The part joins a soft foam roller to its belt drive and lets both turn on a fixed screw. Six a year.

Datum: the underside of the steel seat that holds the screw; depths run downward.
- The screw's shoulder is 8 mm in diameter and 80 long, from the seat to the screw's head.
- Bushes: two, flanged, 8 x 10 x 7.5 mm with a 15 x 1 flange, one at each end.
- Up to three round belts, 4 mm thick, run at depths 4.9, 10.4 and 15.9, with their centres on a 15 mm radius.
- A printed disc, 64 x 4 with a 16.3 bore, has its upper face at depth 32. The foam, 92 x 40 with a 16.1 bore, is glued on under it.

The motor stalls at 1.37 N m and turns at up to 330 rpm. The next hub's belts pass close by, so stay within 18 mm radius down to depth 22. Balls and cubes knock against the foam.

Grooves and bushes must run true to each other, and the bushes need a firm press fit. So I turn it from 6061-T6 bar.

It is 77.5 mm long. With two 1 mm flanges that makes 79.5 on the 80 mm shoulder, which leaves 0.5 mm of end play. The bore is 10 mm throughout, with a chamfer of 1.2 mm x 45° at both mouths for the bushes. Under its flange a wrapped bush has a radius of about 1 mm. With a lead-in of only 0.3, that radius can hold each flange 0.7 mm off its face, and the two together would take up more than the end play. The chamfer clears it, and leaves 5.3 mm of each bush in the press fit and a face 1.3 mm wide for the flange at the sleeve's end.

The top 18 mm is 32 mm across and has three round-bottomed grooves, 3 mm deep, so that a 4 mm belt sits well down. Below it an 18 mm neck ends in a shoulder for the disc. From there a 16 mm sleeve runs 46.9 mm, through disc and foam and 2.9 mm beyond, which gives the glue its full length. The sleeve's wall is 3 mm, and its end is chamfered to start the foam.

CAD program (CadQuery, mm):

```python
"""Roller hub. z = 0 is its upper end, 1.4 below the seat's underside; hub_top and disc_h count from the upper face of the 6 mm deck over the seat."""

import cadquery as cq

ply = 6
lead_in = 1.2  # clears the radius of about 1 under a bush's flange
bush_d = 10
bush_flange = 1
spindle_seat_t = 5
disc_h, roller_hub_l, neck_d, sleeve_d = -43, 77.5, 18, 16
hub_top = -ply - spindle_seat_t - bush_flange - 0.4
neck_l = hub_top - disc_h
pulley_d, pulley_l, belt_r, belt_d, grooves = 32, 18, 15, 4, (-3.5, -9, -14.5)

belt_grooves = (
    cq.Workplane("XZ")
    .pushPoints([(belt_r + belt_d / 2, z) for z in grooves])
    .slot2D(2 * belt_d, belt_d)
    .revolve(360, (0, 0, 0), (0, 1, 0))
)

hub = (
    cq.Workplane("XZ")
    .polyline([
        (bush_d / 2 + lead_in, 0),
        (pulley_d / 2, 0),
        (pulley_d / 2, -pulley_l),
        (neck_d / 2, -pulley_l),
        (neck_d / 2, -neck_l),
        (sleeve_d / 2, -neck_l),
        (sleeve_d / 2, 0.5 - roller_hub_l),
        (sleeve_d / 2 - 0.5, -roller_hub_l),
        (bush_d / 2 + lead_in, -roller_hub_l),
        (bush_d / 2, lead_in - roller_hub_l),
        (bush_d / 2, -lead_in),
    ])
    .close()
    .revolve(360, (0, 0, 0), (0, 1, 0))
    .cut(belt_grooves)
)

result = hub
```
